Four identical fingers, 90° apart, must grip pins of 6 to 11 mm from outside and rings with 12 to 16 mm bores from inside. Measure from the gripper's axis and the jaw's seat face, jaws closed; each jaw then moves 4 mm outward. The seat is 9.2 mm wide and runs from radius 17.3 to 35.3. It has M3 threads at 20.3 and 32.3, each with a 5 mm centring sleeve standing up to 1.8 above the face. A fixed lid lies 0.3 below the seat face over the centre. Grip force reaches about 190 N per finger at 8 bar when closing, and 200 N when opening. Rings rest on top of the fingers, while pins reach down between them. The fingers see daily contact with steel parts. Yearly need: 1,600.

Both jobs fit on one bar, 7 wide and 10 high. Its inner end is a 90° point, set back 0.2 so that four of them close without touching. The nose is cut flat at radius 2.3, which closes on pins from 4.6 mm and opens past 12.

On top, tips 3.5 high form a 10 mm boss when closed and reach nearly 18 when open, for the rings. A slot 3.2 wide parts each finger's share into two tips, so in a larger bore each finger bears on two lines. The slot goes 4 deep, so pins bear on the lower 6 mm of the flats.

The finger is milled from 42CrMo4 flat bar, seat side first, then hardened, tempered tough for knocks, and ground on its seats. Sleeve seats 2 deep locate it, and 6 mm counterbores sink the M3 heads below the top face. A groove 0.5 wide and 0.5 deep runs round the tips in that face, so a gripped ring rests flat even if its bore has a sharp edge. An R0.5 blend there would need a bore chamfer of 0.5 or more, which the brief doesn't promise; a sharp edge would ride up on it, by up to 0.5. The groove's floor is round, R0.25, so that the tips' roots have no sharp corner; a 0.5 ball-nosed cutter with a reach of 4 mills it before hardening.

CAD program (FreeCAD, mm):

```python
"""Finger."""

import FreeCAD as App
import Part
from FreeCAD import Vector

FINGER_HOLES = (20.3, 32.3)
SLEEVE_D = 5
SLEEVE_SEAT = 2
SLEEVE_EDGE = 0.2
M3_CLEAR = 3.4
FINGER_W = 7
FINGER_H = 10
FINGER_END = 36
FINGER_APEX = 0.2
FINGER_NOSE = 2.3
FINGER_EDGE = 0.2
FINGER_EDGE_FROM = 6.8  # the chamfers stop short of the tips
TIP_GROOVE_W = 0.5  # it clears the edge of a gripped ring's bore
TIP_GROOVE_DEPTH = 0.5
TIP_R = 5
TIP_H = 3.5
NEST_W = 3.2
NEST_END = 9.8
NEST_DEPTH = 4
COUNTERBORE_D = 6
COUNTERBORE_DEPTH = 5.3

X = Vector(1, 0, 0)
Z = Vector(0, 0, 1)


def polygon(points):
    """A face from its corner points."""
    return Part.Face(Part.makePolygon(points + points[:1]))


def bore(place, d, depth, lead=0):
    """What a drill takes out below a plane: with a lead-in at the mouth."""
    r = d / 2
    mouth = [(r + lead, 0), (r, -lead)] if lead else [(r, 0)]
    profile = [(0, 0), *mouth, (r, -depth), (0, -depth)]
    hole = polygon([Vector(x, 0, z) for x, z in profile]).revolve(Vector(0, 0, 0), Z, 360)
    hole.Placement = place
    return hole


def below(x):
    return App.Placement(Vector(x, 0, 0), App.Rotation(X, 180))


def finger_outline():
    """A bar with a 90 degree point, whose nose is cut off."""
    half = [(FINGER_END, FINGER_W / 2), (FINGER_APEX + FINGER_W / 2, FINGER_W / 2), (FINGER_NOSE, FINGER_NOSE - FINGER_APEX)]
    return half + [(x, -y) for x, y in reversed(half)]


def edge_cut(x, y, z, length):
    """A square bar on its corner, which chamfers an edge along x."""
    e = FINGER_EDGE
    return polygon([Vector(x, y + e, z), Vector(x, y, z + e), Vector(x, y - e, z), Vector(x, y, z - e)]).extrude(X * length)


# The four points together carry a round boss, which grips in a bore; a round-floored groove in the top face surrounds it
top = FINGER_H + TIP_H
groove_r = TIP_GROOVE_W / 2
groove_floor = FINGER_H - TIP_GROOVE_DEPTH
groove_outer = Vector(TIP_R + TIP_GROOVE_W, 0, groove_floor + groove_r)
groove_bottom = Vector(TIP_R + groove_r, 0, groove_floor)
groove_inner = Vector(TIP_R, 0, groove_floor + groove_r)
before = Part.makePolygon([
    Vector(0, 0, 0),
    Vector(2 * FINGER_END, 0, 0),
    Vector(2 * FINGER_END, 0, FINGER_H),
    Vector(TIP_R + TIP_GROOVE_W, 0, FINGER_H),
    groove_outer,
])
floor = Part.Arc(groove_outer, groove_bottom, groove_inner).toShape()
after = Part.makePolygon([groove_inner, Vector(TIP_R, 0, top), Vector(0, 0, top), Vector(0, 0, 0)])
section = Part.Face(Part.Wire(before.Edges + [floor] + after.Edges))
finger = section.revolve(Vector(0, 0, 0), Z, 360)

outline = polygon([Vector(x, y, 0) for x, y in finger_outline()])
finger = finger.common(outline.extrude(Z * top)).removeSplitter()
end_edges = [e for e in finger.Edges if (e.CenterOfMass - Vector(FINGER_END, 0, FINGER_H)).Length < 0.01]
finger = finger.makeChamfer(FINGER_EDGE, end_edges)
finger = finger.cut([edge_cut(FINGER_EDGE_FROM, y, FINGER_H, FINGER_END) for y in (-FINGER_W / 2, FINGER_W / 2)])

# A slot with chamfered rims parts the boss into two tips
nest_r = NEST_W / 2
nest_x = NEST_END - nest_r
nest_z = FINGER_H - NEST_DEPTH
nest = Part.makeBox(nest_x, NEST_W, NEST_DEPTH + TIP_H, Vector(0, -nest_r, nest_z))
nest = nest.fuse(Part.makeCylinder(nest_r, NEST_DEPTH + TIP_H, Vector(nest_x, 0, nest_z))).removeSplitter()
finger = finger.cut(nest)

rim_z = FINGER_H - 2 * FINGER_EDGE
wide, narrow = nest_r + FINGER_EDGE, nest_r - FINGER_EDGE
rim = polygon([
    Vector(FINGER_EDGE_FROM, -narrow, rim_z),
    Vector(FINGER_EDGE_FROM, narrow, rim_z),
    Vector(FINGER_EDGE_FROM, wide, FINGER_H),
    Vector(FINGER_EDGE_FROM, -wide, FINGER_H),
]).extrude(X * (nest_x - FINGER_EDGE_FROM))
rim_ends = []
for x, angle in ((FINGER_EDGE_FROM, 90), (nest_x, -90)):
    half_cone = Part.makeCone(narrow, wide, 2 * FINGER_EDGE, Vector(0, 0, 0), Z, 180)
    half_cone.Placement = App.Placement(Vector(x, 0, rim_z), App.Rotation(Z, angle))
    rim_ends.append(half_cone)
finger = finger.cut(rim.multiFuse(rim_ends).removeSplitter())
finger = finger.cut([edge_cut(0, y, top, TIP_R) for y in (-nest_r, nest_r)])

for x in FINGER_HOLES:
    place = App.Placement(Vector(x, 0, FINGER_H), App.Rotation())
    finger = finger.cut(bore(place, COUNTERBORE_D, COUNTERBORE_DEPTH, FINGER_EDGE))
    finger = finger.cut(bore(place, M3_CLEAR, FINGER_H))
    finger = finger.cut(bore(below(x), SLEEVE_D, SLEEVE_SEAT, SLEEVE_EDGE))  # sleeve seat

result = finger.removeSplitter()
Part.show(result)
```
